Inside a welding carriage's control box, 220 V parts sit close to low-voltage leads. This part keeps them apart, above and behind; the left side stays open for wiring. 300 a year.

Datum: the box's front lower left corner, x right, y back, z up. The right wall is 1.5 mm stainless sheet, inner face at x 148, and comes off for service with everything on it, this part included. On it sit the inlet (y 38, z 52), fuse (22, 72) and power switch (15.5, 36), reaching in to x 128, 111 and 115. The switch spans y 6 to 25, with its two live tags at y 10. Every mains pin and tag has a heat-shrink sleeve. The wall's earth stud is at (59, 32); its terminal points forward to y 42 and reaches in to x 143. A low-voltage socket comes down to z 100. The control board's parts begin at y 63. The front wall's lip reaches y 13. Mains leads leave along the floor, below z 25. The low-voltage loom crosses on top and needs a clip on an M4 stud at (116, 32).

The guard has to leave with the right wall, so I make it of the same stainless 304 and spot-weld it there. It is 1.5 mm sheet, laser-cut and folded twice.

A shelf at z 98 covers the inlet, the fuse and the rear of the switch from x 96, well past the fuse's end at 111. It starts at y 14 to clear the front wall's lip, so the switch's front 8 mm, with both live tags, lies open from above. There only the tags' sleeves keep a stray lead off live metal, so none may be left out. Along the wall a 13 mm tab turns down for the welds.

At the back a skirt drops from the shelf to z 30, with its outer face at y 52.5. That leaves about 10 mm to the board's parts, and the mains leads pass under its edge. The skirt stops at x 138, 10 mm short of the wall, to let the earth terminal through. A 4 mm hole at (116, 32) takes a pressed-in stud for the loom's clip. The shelf's free front corner is rounded to 5 mm, where leads could rub.

The model, in CadQuery:

```python
"""Mains guard."""

import math
import cadquery as cq

BOX_W = 148
SHEET, BEND_R = 1.5, 1.5
BEND = SHEET + BEND_R
LIP = 13
GUARD_LEFT, GUARD_FRONT, GUARD_BACK, GUARD_TOP, GUARD_BOTTOM, GUARD_SKIRT_END = 96, 14, 52.5, 98, 30, 138
LOOM_CLIP_AT = (116, 32)


def fold(plane, edge, width, length):
    """Folds a flange down from the shelf's edge, with its bend; plane holds the flange's profile, width counts from the shelf's top."""
    z = GUARD_TOP - BEND
    mid = math.sqrt(0.5)
    return (
        plane.moveTo(edge, GUARD_TOP)
        .threePointArc((edge + BEND * mid, z + BEND * mid), (edge + BEND, z))
        .lineTo(edge + BEND, GUARD_TOP - width)
        .lineTo(edge + BEND_R, GUARD_TOP - width)
        .lineTo(edge + BEND_R, z)
        .threePointArc((edge + BEND_R * mid, z + BEND_R * mid), (edge, z + BEND_R))
        .close()
        .extrude(length)
    )


def make_mains_guard():
    """Placed as in the box. Spot-welded to the box's right wall, it parts inlet, fuse and switch from the low-voltage leads and the board."""
    right, back = BOX_W - BEND, GUARD_BACK - BEND
    shelf = (
        cq.Workplane("XY", origin=(GUARD_LEFT, GUARD_FRONT, GUARD_TOP - SHEET))
        .box(right - GUARD_LEFT, back - GUARD_FRONT, SHEET, centered=False)
        .edges("|Z and <X and <Y")
        .fillet(5)
        .faces(">Z")
        .workplane(origin=(0, 0, GUARD_TOP))
        .pushPoints([LOOM_CLIP_AT])
        .hole(2 * 2)
    )
    lip = fold(cq.Workplane("XZ", origin=(0, back - BEND, 0)), right, LIP, back - BEND - GUARD_FRONT)
    skirt = fold(
        cq.Workplane("YZ", origin=(GUARD_LEFT, 0, 0)), back, GUARD_TOP - GUARD_BOTTOM, GUARD_SKIRT_END - GUARD_LEFT
    )
    return shelf.union(lip).union(skirt)


result = make_mains_guard()
```
